Between a piston rod and the block that it drives, a little sideways freedom is wanted, so that rod and slides don't fight each other. The block is 16 mm thick and has a plain 9.5 mm hole. The rod ends in an M6 thread 16 mm long; a 3 mm jam nut and a 1.6 mm washer on it stand against the block's near face. The part to be designed goes onto the rod through the block from the far side. It must pass 121 N both ways with hardly any lost motion along the rod, let the block float about 0.25 mm each way across it, and hold still while the jam nut is tightened. The hall is dry and dusty. Forty are needed a year.

A flanged sleeve does this. Its 9 mm body stands in the 9.5 mm hole, which gives the 0.25 mm of float each way. The body is 16.1 mm long, 0.1 mm more than the block's thickness. The jam nut therefore clamps washer against sleeve and never pinches the block, and only that 0.1 mm is lost along the rod.

The flange is 14 mm across and 3 mm thick, and pulls on the block's far face. Two flats, 12 mm apart, take a spanner. The M6 thread runs right through, and after nut and washer 11.4 mm of the rod's thread engages. Outside the thread the wall is 1.5 mm.

It is turned and tapped from 303 bar, which cuts freely and needs no plating that would change the fit. The flats are milled afterwards. A 0.3 mm chamfer leads the sleeve into the block.

CAD program (build123d, mm):

```python
"""Slim rod sleeve."""

from build123d import *

SIDES = (-1, 1)
SLIM = dict(bore=16, stroke=25, barrel=17.3, cap=20, cap_l=12, dead=52, nose=16, nose_l=17, rod=6, wf=22, thread=6, thread_l=16, port=5)  # nose, rod and ports to ISO 6432
SLIM_BLOCK_L = 16
SLIM_SLEEVE = dict(d=9, flange=14, flats=12, t=3)
FLOAT_ALONG = 0.1
SLEEVE_LEAD_IN = 0.3
DOWN = (Align.CENTER, Align.CENTER, Align.MAX)


def half_section(points):
    """The face that a turned piece is revolved from; points are (radius, z)."""
    with BuildSketch(Plane.XZ) as section:
        with BuildLine():
            Polyline(*points, close=True)
        make_face()
    return section.sketch


def sleeve_profile(size, block_l):
    r, end = size["d"] / 2, block_l + FLOAT_ALONG
    return [(r - SLEEVE_LEAD_IN, end), (r, end - SLEEVE_LEAD_IN), (r, 0), (size["flange"] / 2, 0), (size["flange"] / 2, -size["t"])]


size = SLIM_SLEEVE
block_l = SLIM_BLOCK_L
thread = SLIM["thread"]

with BuildPart() as sleeve:
    revolve(half_section([(thread / 2, block_l + FLOAT_ALONG), *sleeve_profile(size, block_l), (thread / 2, -size["t"])]), Axis.Z)
    with Locations(*[(0, side * size["flats"], 0) for side in SIDES]):
        Box(size["flange"], size["flats"], size["t"], align=DOWN, mode=Mode.SUBTRACT)

result = sleeve.part
```
